Please design the housing that keeps a robot's battery in place above its base plate. The battery goes in from below, through a 75 by 85 mm opening in the plate, and a door then closes flush with the plate's top.

Datum: centre of the opening, on the plate's top face. The pack is 74 (x) by 68 (y) by 19 mm, 195 g, centred at y = -8 and standing on the door. A 4 mm foam pad above it should be squeezed by 1.2 mm. The pack's plug, 26 by 7 by 14 mm, lies along x at (5, 38.7) with a 4 mm lead at each end. One lead goes on upwards near (-25, 36), and its connector, 12 by 8.5 mm, must pass too.

The plate has four 3.4 mm holes at (±44, ±22). Nuts 6.3 mm across stand at (0, ±50). The robot gets carried and knocked about, so nothing may rattle. We build 150 a year.

An upturned tray does the job. Its cavity matches the 75 by 85 opening, which leaves the pack 0.5 mm at each side. Inside height is 19 + 4 - 1.2 = 21.8 mm, so the closed door squeezes the pad as asked. Walls and roof are 2.4 mm, and the outside ends at y = ±44.9, clear of the nuts.

The pack is 17 mm shorter than the cavity. A block fills part of that space: its face stops the pack, and a pocket in it nests the plug with 0.25 mm all round. A cut across the block lets the leads out at both ends, and a 16 by 12 mm hole in the roof passes the connector.

Two cross lugs, 9 mm wide, carry 4 mm holes for M3 heat-set inserts over the plate's holes, so the screws come from below. I print it in ABS on its roof, cavity upwards, which needs no support. At 150 a year a mould wouldn't pay.

The model, in CadQuery:

```python
"""Battery box."""

import cadquery as cq

PACK, PACK_Y, BAY, BOX_WALL = (74, 68, 19), -8, (75, 85), 2.4  # four 18650 cells side by side
BOX_SCREWS = (88, 44)
PAD_T = 4
PAD_SQUEEZE = 1.2
PACK_PLUG, PACK_PLUG_AT, PACK_LEAD = (26, 7, 14), (5, 38.7), (-25, 36)  # the pack's plug lies beside it, behind the door
INSERT_L = {2: 4, 3: 5, 4: 6}
BOX_H = PACK[2] + PAD_T - PAD_SQUEEZE + BOX_WALL
UP = (True, True, False)


def corners(size, at=(0, 0)):
    """The four corners of a rectangle."""
    return [(at[0] + i * size[0] / 2, at[1] + j * size[1] / 2) for i, j in ((1, 1), (-1, 1), (-1, -1), (1, -1))]


part = (
    cq.Workplane("XY")
    .box(BAY[0] + 2 * BOX_WALL, BAY[1] + 2 * BOX_WALL, BOX_H, centered=UP)
    .edges("|Z")
    .fillet(3)
)
slots = (
    cq.Workplane("XY")
    .pushPoints([(0, -BOX_SCREWS[1] / 2), (0, BOX_SCREWS[1] / 2)])
    .slot2D(BOX_SCREWS[0] + 9, 9)
    .extrude(BOX_H)
)
bay = cq.Workplane("XY").box(*BAY, BOX_H - BOX_WALL, centered=UP).edges("|Z").fillet(1)
part = part.union(slots).cut(bay)

# stops the pack and nests its plug
stop = cq.Workplane("XY", origin=(PACK_PLUG_AT[0], PACK_Y + PACK[1] / 2 + 0.5, 0)).box(
    PACK_PLUG[0] + 4, BAY[1] - PACK[1], BOX_H, centered=(True, False, False)
)
plug = cq.Workplane("XY", origin=(*PACK_PLUG_AT, 0))
part = (
    part.union(stop)
    .cut(plug.box(*[side + 0.5 for side in PACK_PLUG], centered=UP))
    .cut(plug.box(PACK_PLUG[0] + 4, 5, PACK_PLUG[2] / 2 + 3, centered=UP))
)

# lets the battery lead's plug through
lead = cq.Workplane("XY", origin=(*PACK_LEAD, 0)).box(16, 12, BOX_H, centered=UP).edges("|Z").fillet(3)
screws = cq.Workplane("XY").pushPoints(corners(BOX_SCREWS)).circle(2).extrude(INSERT_L[3] + 3)

result = part.cut(lead).cut(screws)
```
